Spray from the wheels must not get past the battery plate under a delivery robot's chassis. This part seals that joint.

The plate is 204 x 324 mm with 9 mm corners. It covers an opening of 168 x 288 mm with 6 mm corners in the chassis floor, on the same centre. Ten metal spacers, 8 mm across, stand between plate and floor round the screws and hold the faces 2 mm apart. From the centre they lie at x ±93, y ±51 and ±153, and at x 0, y ±153.

The plate is 3 mm aluminium and must not bow. The joint is opened for each battery change, and the robot works from frost to summer heat. Quantity: 60 a year.

The gap is fixed at 2 mm, so the thickness sets the pressure. I take 3 mm closed-cell EPDM foam. Squeezed by a third it presses with about 40 kPa, which over 172 cm² is 690 N, or 69 N a screw. Solid rubber squeezed as far would press many times harder and bow the plate. Closed cells don't soak up water, and EPDM stands frost and weather.

The ring fills the whole 18 mm land between the plate's edge and the opening. The 8 mm spacer holes then leave 5 mm of foam on either side, so the seal runs unbroken past each screw. It is laser-cut in one piece, without joints to leak and without a die.

The part in OpenSCAD (millimetres):

```openscad
// Belly gasket.

$fn = 96;

gasket_t = 3;
spacer_d = 8;
belly = [204, 324];
belly_opening = [168, 288];
belly_screws = concat(
    [for (x = [-93, 93], y = [-153, -51, 51, 153]) [x, y]],
    [[0, -153], [0, 153]]
);

module rounded_rectangle(size, r) {
    offset(r) square([size.x - 2 * r, size.y - 2 * r], center = true);
}

// Round holes at the given places.
module holes(d, places) {
    for (p = places) translate(p) circle(d = d);
}

linear_extrude(gasket_t)
    difference() {
        rounded_rectangle(belly, 9);
        rounded_rectangle(belly_opening, 6);
        holes(spacer_d, belly_screws);
    }
```
